What's missing is the lid over the electronics at the back of a robot joint. Labs will take it off to change the board, and the joint also stands on it on the bench, about 1 kg.

Heights count up from the bench, with 15.5 mm to the joint's rear plate. Bosses on that plate, 72.9 mm across, come down to z = 9.5 and have four M2.5 threads on a 64.4 mm circle from 82°. The board is 72 mm across, from z = 7.5 to 9.5, and is cut away round those four places. Parts hang below it to z = 2.3.

The signal socket faces outwards at −57° and the power socket at −66°; their mouths together reach 11 mm to each side of the −57° line, from z = 2.3 up. At 123° five leads come in under the rear plate, in a duct 11 mm wide from z = 13 up. The lead cover, which holds that duct under the plate, reaches down to z = 12, and its inner face is 38.1 mm from the joint's axis: stay inside it there, and within 80 mm across elsewhere. Dry rooms; 1,000 a year.

A cup does it: 76 mm outside, with a 1.5 mm floor and wall. The 73 mm bore slips over the rear plate's bosses, so the cover centres itself. The floor stays 0.8 mm below the lowest sockets.

Four posts, 7 mm wide, stand on the floor and meet the bosses at z = 9.5. The screws pull metal on metal there, and the board bears none of it. Their heads are countersunk in the floor, so the joint stands flat, and taking out four screws uncovers the board.

The socket window is 22.6 mm wide and open to the rim, so the cover lifts straight off past the plugs' sockets. A second notch, 11 mm wide from z = 13, lets the leads in.

At 1,000 a year I turn it from 6061-T6 billet, mill round the posts and anodise it black. A moulded lid would need its own tool.

The model, in CadQuery:

```python
"""Driver cover."""

import math
import cadquery as cq

PLATE_Z = 15.5  # rear plate on driver cover
EDGE = 0.2  # broken edge
LEAD_IN = 0.4  # on bores, seats and spigots
THREADS = {2: (0.4, 1.6, 2.2), 2.5: (0.45, 2.05, 2.7), 3: (0.5, 2.5, 3.4), 4: (0.7, 3.3, 4.5)}  # pitch, tap drill, clearance hole
SUNK_HEADS = {2: (3.8, 1.3), 2.5: (4.7, 1.5)}  # DIN 7991 head and key
SUNK = 0.05  # a countersunk head lies this far under its face
LEAD_ANGLE = 123
DUCT_W = 11
DUCT_Z = 13
PLATE_EDGE = 0.5
COVER_D = 76
COVER_BORE_D, COVER_FLOOR = 73, 1.5
PORT_ANGLE, PORT_W, PORT_Z = -57, 22.6, 2
BOSSES, BOSS_PCD, BOSS_M = 4, 64.4, 2.5
COVER_SCREW_ANGLE = 13
POST_W, POST_BLEND = 7, 3.2
BOARD_Z = 7.5
BOARD_T = 2
BOARD_TOP_Z = BOARD_Z + BOARD_T
BOARD_ANGLE = 69


def round_posts(diameter, grow, blend):
    """A circle less the cover's four screw posts, grown by grow, in the board's frame."""
    return (
        cq.Sketch()
        .circle(diameter / 2)
        .parray(BOSS_PCD / 2 + POST_W, COVER_SCREW_ANGLE, 360, BOSSES)
        .slot(2 * POST_W, POST_W + 2 * grow, mode="s")
        .reset()
        .vertices()
        .filter(lambda v: abs(math.hypot(v.X, v.Y) - diameter / 2) < 0.01 and abs(v.Y) > 0.01)
        .fillet(blend)
        .reset()
    )


def rim_cut(width, level, angle):
    """A block that opens the rim at that angle, from the level up."""
    return (
        cq.Workplane("XY", origin=(COVER_D / 2, 0, level))
        .box(10, width, PLATE_Z, centered=(True, True, False))
        .rotate((0, 0, 0), (0, 0, 1), angle)
    )


cover = (
    cq.Workplane("XZ")
    .polyline([
        (0, 0),
        (COVER_D / 2 - PLATE_EDGE, 0),
        (COVER_D / 2, PLATE_EDGE),
        (COVER_D / 2, PLATE_Z - EDGE),
        (COVER_D / 2 - EDGE, PLATE_Z),
        (COVER_BORE_D / 2 + LEAD_IN, PLATE_Z),
        (COVER_BORE_D / 2, PLATE_Z - LEAD_IN),
        (COVER_BORE_D / 2, BOARD_TOP_Z),
        (0, BOARD_TOP_Z),
    ])
    .close()
    .revolve(360, (0, 0, 0), (0, 1, 0))
)

# hollowed round four screw posts
cover = cover.cut(
    cq.Workplane("XY", origin=(0, 0, COVER_FLOOR))
    .transformed(rotate=(0, 0, BOARD_ANGLE))
    .placeSketch(round_posts(COVER_BORE_D, 0, POST_BLEND))
    .extrude(BOARD_TOP_Z - COVER_FLOOR)
)

# countersunk from below, where angles run the other way
cover = (
    cover.copyWorkplane(cq.Workplane(cq.Plane(origin=(0, 0, 0), xDir=(1, 0, 0), normal=(0, 0, -1))))
    .polarArray(BOSS_PCD / 2, -(BOARD_ANGLE + COVER_SCREW_ANGLE), 360, BOSSES)
    .cskHole(THREADS[BOSS_M][2], SUNK_HEADS[BOSS_M][0] + 2 * SUNK, 90)
)

cover = cover.cut(rim_cut(PORT_W, PORT_Z, PORT_ANGLE))
# the leads come in from the lead cover
cover = cover.cut(rim_cut(DUCT_W, DUCT_Z, LEAD_ANGLE))

result = cover
```
